In a toy drill a finger knob raises a toothed column through this gear, against 5 N; 60,000 a year. From the column's axis, positive to the rear, the housing gives a 9.0 mm bearing from -9.6 to -6.7 mm, a front face at -10.5 mm, and a 3.2 mm rear bearing that ends at 8.35 mm in a wider bore. The rack (module 0.6, 20°, datum line 2.9 mm from the gear's axis) lies in a slot with its floor at 2.2 mm, behind which a slit 3.9 mm wide lets a shaft through and stops the feed on it. The knob's rear face, at -12.5 mm, has twelve radial notches 0.5 mm deep with 30° flanks, and two prongs, 5.1 mm across and barbed to 6.2 mm, that reach from it to -6.6 mm; forced, the knob must slip at about 45 N mm, and the column must not sink by itself.

Bearing, gear, clutch spring and brake go into one acetal piece, because acetal slides and springs well. Nine teeth give a pitch radius of 2.7 mm, so 5 N asks 13.5 N mm, well under the slip torque. A profile shift of 0.35 thickens the teeth at the root.

In front, a thin ring hangs on two spokes. Each free half carries one tooth for the knob's notches and bends back when the knob is forced. The slip torque depends on this spring and has to be tested.

An 8.8 mm journal runs in the front bearing. A 3 mm pilot passes through the slit to the rear one and snaps in behind it. The pilot is split, and small ribs keep its arms pressed in the bore: that drag holds the column up. Its slot widens from 1.0 to 1.4 mm toward the tip, so that the barbs can close.

A 5.3 mm socket takes the knob's prongs, with a shoulder all round for their barbs. Two slides in the injection mould form the pilot's barbs and the slot behind that shoulder.

The model, in build123d:

```python
"""Pinion."""

import math
from build123d import *

DRAFT = 0.7
PLAY = 0.3  # running fit, on diameter
NIP = 0.04  # a split stud or a C is so much tighter than its mate
SLIP = 0.2  # close fit, on diameter; also the room behind a barb
RIB_R, RIB_PROUD = 0.25, 0.1  # crush ribs on pegs that are pressed in once: 0.2 tight, twice the scatter
SPRUNG = 0.12  # how far a split stud, a cheek or a C stays bent aside, to make friction
GAP = 0.15  # end play at each side of a hinge
BARB_PLAY = 0.1  # behind a barb that takes a detent's thrust
SIDES = (1, -1)
NOSE_X = -55
DRILL_AT = (-63.5, 0, 55.6)
HOUSING_FRONT = -10.5
HOUSING_BACK = NOSE_X - DRILL_AT[0] - GAP
MODULE, TEETH, SHIFT, ADDENDUM, BACKLASH = 0.6, 9, 0.35, 0.9, 0.12  # pinion
PITCH_R = MODULE * TEETH / 2
SLOT_FLOOR = 2.2
JOURNAL_D, PILOT_D = 9, 3
PILOT_SLIT = [(4.4, 0.5), (HOUSING_BACK + 2, 0.7)]  # (x, half width): it opens toward the tip, so that the barbs can close
FLANGE_R, FLANGE_X = 8, -12.2
CLUTCH_R = 5.8
CLUTCH_THICK = 1
SPOKE_HALF = 2
CLUTCH_DEPTH = 0.5
CLUTCH_FLANK = 30
PRONG_D = 5.3
PRONG_BARB = 0.45
PRONG_X = (-8, -6.6)
PRONG_SLOT = PRONG_D / 2 + PRONG_BARB + 0.1
TEETH_X, JOURNAL_X = (-5.2, SLOT_FLOOR - 0.4), (-9.6, -6.7)
KNOB_X = (-21, FLANGE_X - PLAY)
ADD = Mode.ADD
CUT = Mode.SUBTRACT


def point(axis, u, v, level):
    return Vector(*{"x": (level, u, v), "y": (u, level, v), "z": (u, v, level)}[axis])


def rect(u0, u1, v0, v1, r=0):
    return [(u0, v0, r), (u1, v0, r), (u1, v1, r), (u0, v1, r)]


def disc(u, v, r):
    return [(u, v, r)]


def polar(r, angle, u=0, v=0):
    return u + r * math.cos(math.radians(angle)), v + r * math.sin(math.radians(angle))


def flipped(corners, su=1, sv=1):
    return [(su * p[0], sv * p[1], *p[2:]) for p in corners]


def symmetric(half, su=1, sv=1):
    return half + flipped(half, su, sv)[::-1]


def sketch(axis, corners, level, inset=0):
    """The face inside the corners at that level, drawn in all round by inset. One corner gives a circle."""
    if len(corners) == 1:
        u, v, r = corners[0]
        return Face(Wire.make_circle(r - inset, Plane(point(axis, u, v, level), point(axis, 1, 0, 0), point(axis, 0, 0, 1))))
    flat = [Vector(c[0], c[1]) for c in corners]
    hand = math.copysign(1, sum(a.cross(b).Z for a, b in zip(flat, flat[1:] + flat[:1])))
    bends = []
    for k, corner in enumerate(corners):
        a, b = (flat[k] - flat[k - 1]).normalized(), (flat[(k + 1) % len(flat)] - flat[k]).normalized()
        bend = math.atan2(a.cross(b).Z, a.dot(b))
        at = flat[k] + Vector(-a.Y - b.Y, a.X + b.X) * (hand * inset / (1 + a.dot(b)))
        r = max(corner[2] - math.copysign(1, bend * hand) * inset, 0.1) if len(corner) > 2 and corner[2] else 0
        run = r * math.tan(abs(bend) / 2)
        crown = at + (b - a).normalized() * (r / math.cos(bend / 2) - r) if r else at
        bends.append([point(axis, p.X, p.Y, level) for p in (at - a * run, crown, at + b * run)])
    edges = []
    for (start, crown, end), (following, _, _) in zip(bends, bends[1:] + bends[:1]):
        if (end - start).length > 1e-6:
            edges.append(Edge.make_three_point_arc(start, crown, end))
        if (following - end).length > 1e-6:
            edges.append(Edge.make_line(end, following))
    return Face(Wire(edges))


def prism(axis, corners, start, end, mode=ADD):
    """A straight extrusion from one level to another."""
    return extrude(sketch(axis, corners, start), abs(end - start), dir=point(axis, 0, 0, end - start), mode=mode)


def block(x, y, z, mode=ADD):
    return prism("z", rect(*x, *y), *z, mode)


def pad(axis, corners, start, end, parting=None, mode=ADD, draft=DRAFT):
    """A drafted extrusion, true to size at the parting (or its start). Away from there a boss narrows and a pocket widens."""
    parting = start if parting is None else parting
    slope = math.tan(math.radians(draft)) * (-1 if mode == CUT else 1)
    levels = [start, parting, end] if min(start, end) < parting < max(start, end) else [start, end]
    return loft([sketch(axis, corners, h, slope * abs(h - parting)) for h in levels], ruled=True, mode=mode)


def spin(axis, centre, profile, mode=ADD):
    """A revolve of corners (radius, level) about the line along axis through centre."""
    seat = Plane(point(axis, *centre, 0), point(axis, 1, 0, 0), point(axis, 0, 0, 1))
    return revolve(seat * sketch("y", profile, 0), Axis(seat.origin, seat.z_dir), mode=mode)


def pin(axis, centre, d, root, tip, lead=0.3):
    """A pin or peg with a lead-in chamfer."""
    back = tip - math.copysign(lead, tip - root)
    spin(axis, centre, [(0, root), (d / 2, root), (d / 2, back), (d / 2 - lead, tip), (0, tip)])


def ribs(axis, centre, d, root, tip, angles=(0, 90, 180, 270), proud=RIB_PROUD):
    """Slim ribs along a pin, which stand proud of its socket's diameter d."""
    back = tip - math.copysign(0.3, tip - root)
    for angle in angles:
        spin(axis, polar(d / 2 + proud - RIB_R, angle, *centre), [(0, root), (RIB_R, root), (RIB_R, back), (0.08, tip), (0, tip)])


def sprung_end(axis, centre, d, seat, length, angles):
    """Behind its barb a split stud fills its bore d, and a rib on each arm keeps that arm bent aside."""
    pin(axis, centre, d + NIP, seat, seat + length, 0.15)
    ribs(axis, centre, d, seat - math.copysign(0.2, length), seat + length + math.copysign(0.1, length), angles, SPRUNG)


def vee(tip, base, flank):
    """A detent's tooth or notch in (level, across), whose flanks rise from its base by that angle."""
    half = abs(tip - base) / math.tan(math.radians(flank))
    return [(base, -half), (tip, 0, 0.4), (base, half)]


def split_barb(axis, centre, d, seat, length, barb, width, across):
    """The barbed tip of a snap stud, trimmed to width along the axis named across so that it passes its hole when squeezed."""
    land = seat + math.copysign(0.4, length)
    tip = spin(axis, centre, [(0, seat), (d / 2 + barb, seat), (d / 2 + barb, land), (d / 2 - 0.3, seat + length), (0, seat + length)], Mode.PRIVATE)
    middle = point(axis, *centre, 0).dot(point(across, 0, 0, 1))
    add(tip & prism(across, rect(-99, 99, -99, 99), middle - width / 2, middle + width / 2, Mode.PRIVATE))


def pinion_outline():
    """Involute teeth in (y, z), with a tooth toward the rack."""
    alpha = math.radians(20)
    base, tip, root = PITCH_R * math.cos(alpha), PITCH_R + (ADDENDUM + SHIFT) * MODULE, PITCH_R + (SHIFT - 1.3) * MODULE
    thick = (math.pi / 2 + 2 * SHIFT * math.tan(alpha) - BACKLASH / 2 / MODULE) / TEETH + math.tan(alpha) - alpha
    flank = [(root, thick)] + [(r, thick - math.tan(a := math.acos(base / r)) + a) for r in (base + (tip - base) * k / 4 for k in range(5))]
    return [polar(r, 360 * k / TEETH + way * math.degrees(a)) for k in range(TEETH) for way in (-1, 1) for r, a in flank[::-way]]


face, back, teeth, seat, r = FLANGE_X, HOUSING_FRONT - GAP, TEETH_X, HOUSING_BACK + GAP, (JOURNAL_D - SLIP) / 2
with BuildPart() as pinion:
    # The flange is a thin ring on two spokes. Each free half carries a tooth and is a spring of the clutch
    spin("x", (0, 0), [(CLUTCH_R, face), (FLANGE_R, face), (FLANGE_R, face + CLUTCH_THICK), (CLUTCH_R, face + CLUTCH_THICK)])
    block((face, back), (-CLUTCH_R - 1.4, CLUTCH_R + 1.4), (-SPOKE_HALF, SPOKE_HALF))
    for side in SIDES:
        prism("z", vee(KNOB_X[1] - CLUTCH_DEPTH, face + 0.05, CLUTCH_FLANK), side * (CLUTCH_R + 0.2), side * (FLANGE_R - 0.2))
    spin("x", (0, 0), [(0, face), (r + 0.15, face), (r + 0.15, back), *[(r, x) for x in JOURNAL_X], (r - 0.1, teeth[0]), (0, teeth[0])])
    pad("x", pinion_outline(), teeth[0] - 0.1, teeth[1], draft=0.6)
    # The split pilot's sprung ribs give the drag that holds the column up
    prism("x", disc(0, 0, PILOT_D / 2), 0, seat)
    sprung_end("x", (0, 0), PILOT_D + SLIP, seat, -1.6, (90, 270))
    split_barb("x", (0, 0), PILOT_D, seat, 1.6, 0.5, 1.8, "y")
    prism("y", symmetric(PILOT_SLIT, sv=-1), -3, 3, CUT)
    # The knob's socket; a slot across its foot leaves a shoulder all round for the barbs
    pad("x", disc(0, 0, PRONG_D / 2), PRONG_X[1] + 0.1, face - 1, mode=CUT, draft=0.5)
    block((PRONG_X[0] - BARB_PLAY, PRONG_X[1] + 0.1), (-PRONG_SLOT, PRONG_SLOT), (-r - 1, r + 1), CUT)

result = pinion.part
```
